The round hub of a spraying drone is open between its arm brackets. This panel closes the front gap and carries two headlamps. Heights count from the arms' axis, angles from the panel's middle, radii from the hub's axis.

- Two upright posts touch radius 244 mm at ±11.25°, each with M4 threads at heights 3 and 51.
- Bracket flanks stand at ±14.25°.
- The lower plate's underside is at −34.
- A dome overlaps the panel from height 44 and shares the upper screws. Its inside is at radius 245.4 or more up to height 59.
- Two lamps with 12 mm barrels and 17 mm bezels sit at ±7°, height 2.
- It is hosed daily and meets pesticide. It bears only hand pressure.
- 100 a year.

The dome leaves 1.4 mm outside the posts, so the panel has to be thin sheet. I take 1.2 mm 5052, which rolls well and stands up to washing once anodised. It is laser-cut flat with all its holes and rolled to an inside radius of 244 mm, so it lies on the posts without being forced. A hundred a year wouldn't pay for a mould.

It spans 28°, which leaves about 1 mm to each bracket. It runs from −34, flush with the lower plate's underside, to 58. That puts 14 mm behind the dome's skirt, so water running down the dome drips off outside.

The four screw holes are 4.5 mm for M4. The lamp holes are 12.4 mm, and the bezels cover their edges.

CAD program (FreeCAD, mm):

```python
"""Front panel."""

import FreeCAD as App
import Part
from FreeCAD import Vector

ARM_STEP = 45
CLEAR = {3: 3.4, 4: 4.5, 5: 5.5, 6: 6.6}  # clearance holes
BRACKET_Z = (-31, 37)
PLATE_T = 3
FLOOR = BRACKET_Z[0]
PANEL_R, PANEL_T, PANEL_SPAN, PANEL_Z = 244, 1.2, 28, (FLOOR - PLATE_T, 58)
POST_TURN = ARM_STEP / 4
POST_HOLES = (3, 51)
HEADLAMP_TURN, HEADLAMP_Z, HEADLAMP_D = 7, 2, 12
X = Vector(1, 0, 0)
Z = Vector(0, 0, 1)


def half_section(points):
    """A face of (radius, z) points, to revolve about z."""
    corners = [Vector(r, 0, z) for r, z in points]
    return Part.Face(Part.makePolygon(corners + corners[:1]))


def rod(d, start, along, length):
    return Part.makeCylinder(d / 2, length, Vector(*start), along)


PANEL_SCREW_HOLES = [(s * POST_TURN, z, CLEAR[4]) for s in (-1, 1) for z in POST_HOLES]
FRONT_HOLES = [(s * HEADLAMP_TURN, HEADLAMP_Z, HEADLAMP_D + 0.4) for s in (-1, 1)]

section = half_section([(PANEL_R, PANEL_Z[0]), (PANEL_R + PANEL_T, PANEL_Z[0]), (PANEL_R + PANEL_T, PANEL_Z[1]), (PANEL_R, PANEL_Z[1])])
piece = section.rotated(Vector(), Z, -PANEL_SPAN / 2).revolve(Vector(), Z, PANEL_SPAN)
for angle, z, d in PANEL_SCREW_HOLES + FRONT_HOLES:
    along = App.Rotation(Z, angle).multVec(X)
    piece = piece.cut(rod(d, (0, 0, z), along, 2 * PANEL_R))

result = piece
Part.show(result)
```
